A side beam of an outdoor vehicle needs a cover on its rear end that also beds a die-cast junction box. We build 120 a year.

Datum is the centre of the cable hole in the beam's flat steel web, with x to the rear and z up. The beam's side runs from z = −64 to +62, with its upper and lower corners rounded to 8 mm, and ends at x = 110. Forward of x = −75 the web must stay free for other kits.

The web has M6 threads for this part at x = −60 and 85, z = −50 and 48. The box is 80 × 66 mm, centred on the datum. Its four M4 screws, at x = ±34 and z = ±27, pass through this part into the web. Three 5 mm cables come through the 24 mm hole, in a rubber grommet that fills it flush with the web's outer face and holds them over 2 mm from its edge.

The box weighs 170 g; cable tugs and boots are the only other loads. Rain and hosing reach every edge, and the joints are bedded in sealant.

With so little load, this can be thin flat sheet backed by the web. I use 2 mm aluminium 5052-H32, laser-cut and coated: it resists the wet, and no edge needs bending.

The panel is 179 × 120 mm with 2 mm corners. It stops 3 mm inside the beam's top, bottom and rear edges, so no lip stands out beyond the beam. Its long edges reach 5 mm over the rounded corners, where sealant fills the gap of up to 1.8 mm. Its front edge is at x = −72, clear of the space kept for other kits.

Four 6.6 mm holes take the M6 screws, with at least 11 mm from their centres to an edge. The 24 mm cable hole repeats the one in the web, and the web's grommet keeps the cables off its cut edge. Four 4.5 mm holes let the box's screws reach the web's threads. They clamp box, panel and sealant together, and the thin sheet needs no threads of its own.

The model, in build123d:

```python
"""Junction panel."""

import math
from build123d import *

def grid(xs, ys):
    return [(x, y) for x in xs for y in ys]


def both(*values):
    return [sign * v for v in values for sign in (-1, 1)]


CLEAR = {3: 3.4, 4: 4.5, 5: 5.5, 6: 6.6, 8: 9, 10: 11, 12: 13.5}
BEAM_Z = 334
BEAM_HIGH = 126
MOUNT_Z = (348, 446)
PANEL_Y, PANEL_HIGH, PANEL_T, PANEL_SCREWS = (333, 512), 120, 2, grid((345, 490), MOUNT_Z)
JUNCTION_AT = (405, 398)
JUNCTION_SCREWS = grid(both(34), both(27))
MAST_CABLE_D = 24
CUT = Mode.SUBTRACT
PLANES = {"z": Plane.XY, "x": Plane.YZ, "y": Plane.XZ}  # points on them are (x, y), (y, z) and (x, z)


def outline(points):
    """A face from its corners: (x, y), or (x, y, radius)."""
    spots, corners = [Vector(p[0], p[1]) for p in points], []
    for k, c in enumerate(spots):
        a, b = (spots[k - 1] - c).normalized(), (spots[(k + 1) % len(spots)] - c).normalized()
        r, half = points[k][2] if len(points[k]) > 2 else 0, math.radians(a.get_angle(b)) / 2
        corners.append([c + a * (r / math.tan(half)), c + (a + b).normalized() * (r / math.sin(half) - r), c + b * (r / math.tan(half))] if r else [c])
    with BuildSketch() as sketch:
        with BuildLine():
            for before, corner in zip([corners[-1], *corners], corners):
                Line(before[-1], corner[0])
                if len(corner) > 1:
                    ThreePointArc(*corner)
        make_face()
    return sketch.face()


def oblong(wide, high, radius=0, at=(0, 0)):
    return outline([(at[0] + i * wide / 2, at[1] + j * high / 2, radius) for i, j in ((-1, -1), (1, -1), (1, 1), (-1, 1))])


def prism(face, start, end, along="z", mode=Mode.ADD, taper=0):
    way = Vector(*(along == axis for axis in "xyz"))
    extrude(Pos(way * start) * (PLANES[along] * face), amount=abs(end - start), dir=way * math.copysign(1, end - start), taper=taper, mode=mode)


def rounds(points, diameter, start, end, along="z", mode=Mode.ADD):
    middle = Pos(Vector(*(along == axis for axis in "xyz")) * ((start + end) / 2))
    with Locations(*[middle * PLANES[along].location * Pos(*p) for p in points]):
        Cylinder(diameter / 2, abs(end - start), mode=mode)


def holes(points, diameter, start, end, along="z"):
    rounds(points, diameter, start, end, along, CUT)


def around(centres, points):
    return [(x + u, y + v) for x, y in centres for u, v in points]


def side_panel():
    """Lies on a beam's rear end. Origin: on the web's outer face at the beam's foot, 405 forward of the cable hole's centre and 64 below it. Here x points out of the web, y to the rear and z up."""
    prism(oblong(PANEL_Y[1] - PANEL_Y[0], PANEL_HIGH, 2, (sum(PANEL_Y) / 2, BEAM_HIGH / 2)), 0, PANEL_T, "x")
    holes(around([(0, -BEAM_Z)], PANEL_SCREWS), CLEAR[6], 0, PANEL_T, "x")


middle = around([(0, -BEAM_Z)], [JUNCTION_AT])
with BuildPart() as p:
    side_panel()
    holes(middle, MAST_CABLE_D, 0, PANEL_T, "x")
    holes(around(middle, JUNCTION_SCREWS), CLEAR[4], 0, PANEL_T, "x")

result = p.part
```
